- Closes the rear end of a square tube under a machine table and carries a grease distributor there.
- Tube: 100 x 100 outside, 10 wall, outer corners rounded to a radius of 20, cut square. Datum: the centre of its end.
- Distributor: 70 wide, 60 high and 30 deep, 0.85 kg, held by two M5 x 40 screws through its full depth, at 22 above and below the datum.
- Someone pushes a grease gun onto its nipple: allow 200 N along the tube.
- Nothing may stand out past the tube's sides, where grease lines run forward.
- Dusty workshop. 30 a year.

The screws are 40 long and the distributor takes 30 of that, which leaves 10 for thread. So the plate is 10 thick: the M5 threads engage for 10 mm, twice their diameter, and the screw tips end flush, with no nuts to reach inside a closed tube.

The outline is a plain square of the tube's outside size, 100 x 100. It covers the end completely and leaves the sides clear for the grease lines. Its corners stand 8 mm past the tube's rounded ones, but stay within the lines of the sides. The distributor sits over the tube's 80 x 80 opening, so the grease gun's push bends the plate. Taken as a strip 80 long and 50 wide, which is the distributor's height less the two holes, it sees 200 x 80 / 4 = 4000 N mm on 50 x 10² / 6 = 833 mm³. That is 5 MPa, and S235 yields at 235.

Laser-cut S235 suits it, because it welds to the tube. The two holes are 44 apart on the centre line and are tapped M5.

The model, in CadQuery:

```python
"""Grease pad."""

import cadquery as cq


def grid(xs, ys):
    return [(x, y) for x in xs for y in ys]


def row(count, pitch):
    return [(k - (count - 1) / 2) * pitch for k in range(count)]


DISTRIBUTOR_SCREWS = grid((0,), row(2, 44))
SPINE = (100, 100, 10)

result = (
    cq.Workplane("XY")
    .box(*SPINE, centered=(True, True, False))
    .faces(">Z")
    .workplane(origin=(0, 0, 0))
    .pushPoints(DISTRIBUTOR_SCREWS)
    .hole(5)
)
```
